Hinged rear half of a pedal's binding; it snaps over the cleat's tail. Distances are from the pin's axis.

- Pin: 4.3 mm, between frame ears 30 mm apart inside.
- Cleat: the rear of its round tail post stands 1.3 mm ahead. The wings beside it are held down 17 mm up, and its tail pushes the jaw back on entry.
- Frame stops: a ledge 4.5 mm ahead and 10 mm up for the shut jaw; the underside of a tab 3 mm down and about 7 mm ahead for the open one. Swing 12.5 degrees.
- Tension: an M4 screw with four bumps under its head, on a 3.4 mm radius, draws a nut plate 2.5 mm thick through 2.45 mm. The plate's 4 mm tongue must be guided and visible. Pull up to 480 N.
- Upward pull from the cleat 300 N.
- Grit, salt, steel on steel.
- 100,000 a year.

The jaw needs a hard lip, two legs and a seat for the screw, and one bent strip gives all three. It is 2 mm 16MnCr5 from a progressive die, case-hardened after forming because the cleat rubs on it.

The legs stand 29.5 mm apart outside, a quarter of a millimetre clear of each ear. Their front edges meet the ledge when shut, and a toe on each rises against the tab at 12.5 degrees. The lip has a notch for the post and a 1.2 mm bevel at 45 degrees, down which the cleat's tail pushes the jaw back.

The back slopes down at 25 degrees and ends in a tail bent square to it, so the screw runs parallel to the back. A window 4.4 mm wide guides the tongue, shows the setting and stops the plate at both ends. At the tight end it has 0.3 mm extra, because the screw lifts at each click. The screw's hole, the four dimples and the pin holes are drilled after bending, so that bending can't shift them; the screw's hole reaches half a millimetre into the tail's bend.

The model, in FreeCAD:

```python
"""Jaw, shut. The origin is on the pedal spindle's axis, x to the rear and z up; the pin's axis is at PIN_X, PIN_Z."""

from math import asin, atan2, cos, degrees, radians, sin, tan
import FreeCAD as App
import Part
from FreeCAD import Vector

SCREW_PITCH = 0.7
SHEET, BEND_R, K_FACTOR = 2, 3, 0.43
PIN_X = 17.7
PIN_Z = -0.5
PIN_HOLE = 4.5


def allowance(angle):
    return radians(abs(angle)) * (BEND_R + K_FACTOR * SHEET)


def polar(r, angle):
    return r * cos(radians(angle)), r * sin(radians(angle))


FRAME_END = 22
EAR_Y = 20
RAMP_X = 8.6
RAMP_L = 2.1
RAMP_SLOPE = 35
TAB_Z = (-3.5, 0.5)
CLEARANCE_HOLE = 4.3
MID_R = BEND_R + SHEET / 2
JAW_Z, JAW_NOTCH, JAW_FLAT, JAW_SLOPE, JAW_OPEN = 18.5, 16.4, 7, 60, 12.5
LIP_BEVEL = 1.2  # a lead-in at 45 degrees, down which the cleat's tail pushes the jaw back
JAW_FRONT = RAMP_X + polar(BEND_R + SHEET, RAMP_SLOPE)[1] + polar(RAMP_L, RAMP_SLOPE)[0]
TOE_X, TOE_W, TOE_R = 11, 2.1, 0.5  # a toe on each leg rises against the frame's tab when the jaw is open
LEG_Y = EAR_Y - BEND_R - SHEET - 0.25
BACK_X, BACK_SLOPE, BACK_L, TAIL_W, TAIL_R, SCREW_UNDER = 18.9, 25, 12.8, 5, 4.5, 6.6
CLICKS, CLICK_R, CLICK_H, DIMPLE_D = 4, 3.4, 0.25, 2  # dimples in the tail for the bumps under the tension screw's head
WINDOW_W, NUT_DOWN, NUT_T = 4.4, 4.4, 2.5
NUT_TRAVEL = 7 * SCREW_PITCH / CLICKS  # the window guides the nut plate and stops it, seven clicks each way
NUT_STOP = NUT_TRAVEL + CLICK_H + 0.05  # at the tight end it leaves room for the lift of the last click
SHOULDER = (LEG_Y - SHEET / 2 - JAW_FLAT - MID_R) / polar(1, JAW_SLOPE)[0]
KNEE = JAW_FLAT + allowance(JAW_SLOPE) + SHOULDER
KNEE_Z = JAW_Z - SHEET / 2 - MID_R - polar(SHOULDER, JAW_SLOPE)[1]
EYE = KNEE + allowance(90 - JAW_SLOPE) + KNEE_Z - PIN_Z
TOE = EYE - TOE_R + (PIN_Z - TAB_Z[0] + TOE_R + polar(PIN_X - TOE_X - TOE_R, JAW_OPEN)[1]) / polar(1, JAW_OPEN)[0]
HEEL = TOE + TOE_W
SETBACK = (BEND_R + SHEET) * tan(radians(BACK_SLOPE / 2))
BACK_START = BACK_X + allowance(BACK_SLOPE) - SETBACK
TAIL_DOWN, TAIL_UNDER = BACK_L - BEND_R - SHEET, BEND_R + SHEET
TAIL = BACK_START + TAIL_DOWN
TAIL_END = TAIL + allowance(90) - TAIL_UNDER + SCREW_UNDER + TAIL_R
JAW_EDGE = [(JAW_NOTCH, 0), (JAW_NOTCH, 2.2, 4), (JAW_FRONT, 5.2, 2), (JAW_FRONT, KNEE + 3.5, 4), (JAW_FRONT + 0.6, TOE, 0.8),
            (TOE_X, TOE, TOE_R), (TOE_X, HEEL, 1), (PIN_X - 0.8, HEEL, 3), (FRAME_END, EYE + 2.2, 4.4),
            (FRAME_END, KNEE + 3.5, 4), (BACK_X - 0.1, JAW_FLAT + 4.6, 2), (BACK_X - 0.1, JAW_FLAT - 0.1, 0.5), (25.3, TAIL_W, 6),
            (TAIL_END, TAIL_W, TAIL_R), (TAIL_END, 0)]
JAW_BENDS = [((13, JAW_FLAT), (BACK_X, JAW_FLAT), -JAW_SLOPE), ((13, KNEE), (FRAME_END + 1, KNEE), JAW_SLOPE - 90),
             ((BACK_X, JAW_FLAT + 0.5), (BACK_X, -JAW_FLAT - 0.5), -BACK_SLOPE), ((TAIL, JAW_FLAT), (TAIL, -JAW_FLAT), -90)]
WINDOW_ROUND = degrees(asin((NUT_DOWN + NUT_T + NUT_STOP - TAIL_DOWN) / BEND_R))  # how far it runs round the tail's bend
BACK = App.Placement(Vector(BACK_X + SETBACK, 0, JAW_Z), Vector(0, 1, 0), BACK_SLOPE)
ADJUSTER = BACK * App.Placement(Vector(0, 0, -SCREW_UNDER), Vector(0, 1, 0), 90)


def outline(corners):
    """A face through corners (x, y) or (x, y, radius)."""
    points = [Vector(c[0], c[1], 0) for c in corners]
    turns = []
    for k, corner in enumerate(corners):
        p = points[k]
        if len(corner) == 2:
            turns.append((p,))
            continue
        radius = corner[2]
        back = (points[k - 1] - p).normalize()
        ahead = (points[(k + 1) % len(points)] - p).normalize()
        half = back.getAngle(ahead) / 2
        middle = (back + ahead).normalize()
        reach = radius / tan(half)
        turns.append((p + back * reach, p + middle * (radius / sin(half) - radius), p + ahead * reach))
    edges = []
    for k, turn in enumerate(turns):
        edges.append(Part.LineSegment(turns[k - 1][-1], turn[0]).toShape())
        if len(turn) > 1:
            edges.append(Part.Arc(*turn).toShape())
    return Part.Face(Part.Wire(edges))


def mirrored(corners):
    """The same corners on the other side of the x axis, run through backward."""
    return [(x, -y, *r) for x, y, *r in reversed(corners)]


def lofted(wires):
    """A solid through the wires, with true planes where its ends are square to the x axis."""
    faces = []
    for face in Part.makeLoft(wires, True, False, False, 8).Faces:
        xs = [v.X for v in face.Vertexes]
        if max(xs) - min(xs) < 0.001:
            face = Part.Face(face.OuterWire, "Part::FaceMakerBullseye")
        faces.append(face)
    shell = Part.Shell(faces)
    shell.sewShape()
    return Part.Solid(shell)


def folded(corners, bends):
    """A sheet blank, bent: each bend starts at its line and turns what lies to the left of it up by its angle."""
    part = outline(corners).extrude(Vector(0, 0, SHEET))
    origin, up, axis = Vector(0, 0, 0), Vector(0, 0, 1), Vector(1, 0, 0)
    for a, b, angle in reversed(bends):
        a, b = Vector(a[0], a[1], 0), Vector(b[0], b[1], 0)
        heading, length, width = degrees(atan2(b.y - a.y, b.x - a.x)), (b - a).Length, allowance(angle)
        part = part.translated(a * -1).rotated(origin, up, -heading)
        zone = Part.makeBox(length, width, SHEET)
        strip = part.common(zone)
        start = Vector(0, 0, SHEET + BEND_R if angle > 0 else -BEND_R)
        side = Part.makeLine(origin, Vector(length, 0, 0)).extrude(Vector(0, 0, SHEET))
        sections = [side.translated(Vector(0, width * k / 4, 0)).common(strip).Faces[0] for k in range(5)]
        flange, rest = sorted(part.cut(zone).Solids, key=lambda s: s.distToShape(sections[-1])[0])
        if abs(strip.Volume - sections[0].Area * width) < 1e-4:
            bend = sections[0].revolve(start, axis, angle)
        else:  # the strip tapers through the bend
            bend = lofted([section.OuterWire.translated(Vector(0, -width * k / 4, 0)).rotated(start, axis, angle * k / 4)
                           for k, section in enumerate(sections)])
        flange = flange.translated(Vector(0, -width, 0)).rotated(start, axis, angle)
        part = rest.multiFuse([bend, flange]).removeSplitter()
        part = part.rotated(origin, up, heading).translated(a)
    return part


# mirror() applies a shape's own placement twice, so the half goes into a compound, which has none
half = Part.Compound([folded(JAW_EDGE, JAW_BENDS).translated(Vector(0, 0, JAW_Z - SHEET))])
jaw = half.fuse(half.mirror(Vector(0, 0, 0), Vector(0, 1, 0))).removeSplitter()

# the lip's cutter has the jaw's front edge at its foot and flares out above it
flare = LIP_BEVEL + 0.2
(x1, y1, r1), (x2, y2, r2) = JAW_EDGE[1:3]
shift = flare * tan(atan2(x1 - x2, y2 - y1) / 2)
LIP = [(x1 + flare, y1 + shift, r1 + flare), (x2 + flare, y2 + shift, r2 - flare), (x2 + flare, LEG_Y)]
lip = outline([(0, -LEG_Y), *mirrored(LIP), *LIP, (0, LEG_Y)]).extrude(Vector(0, 0, 2 * flare))
foot = [e for e in lip.Edges if e.BoundBox.ZMax < 0.01 and e.BoundBox.XMin > JAW_FRONT]
lip = lip.makeChamfer(flare, foot).translated(Vector(0, 0, JAW_Z - LIP_BEVEL))
jaw = jaw.cut(lip)

start, (under, down) = NUT_DOWN - NUT_TRAVEL, polar(2 * TAIL_UNDER, WINDOW_ROUND)
window = outline([(start, -1), (start, TAIL_UNDER), (TAIL_DOWN, TAIL_UNDER),
                  (TAIL_DOWN + down, TAIL_UNDER - under)]).extrude(Vector(0, 0, WINDOW_W))
window.Placement = BACK * App.Placement(Vector(0, -WINDOW_W / 2, 0), Vector(1, 0, 0), -90)
jaw = jaw.cut(window)

pin = Part.makeCylinder(PIN_HOLE / 2, 2 * EAR_Y, Vector(PIN_X, -EAR_Y, PIN_Z), Vector(0, 1, 0))
jaw = jaw.cut(pin)

tail = ADJUSTER * App.Placement(Vector(0, 0, BACK_L), App.Rotation())
hole = Part.makeCylinder(CLEARANCE_HOLE / 2, SHEET + 1, Vector(0, 0, -SHEET - 0.5))
hole.Placement = tail * hole.Placement
jaw = jaw.cut(hole)
for k in range(CLICKS):
    x, y = polar(CLICK_R, 45 + 360 * k / CLICKS)
    dimple = Part.makeCone(DIMPLE_D / 2, 0, DIMPLE_D / 2, Vector(x, y, 0), Vector(0, 0, -1))
    dimple.Placement = tail * dimple.Placement
    jaw = jaw.cut(dimple)

result = jaw
Part.show(result)
```
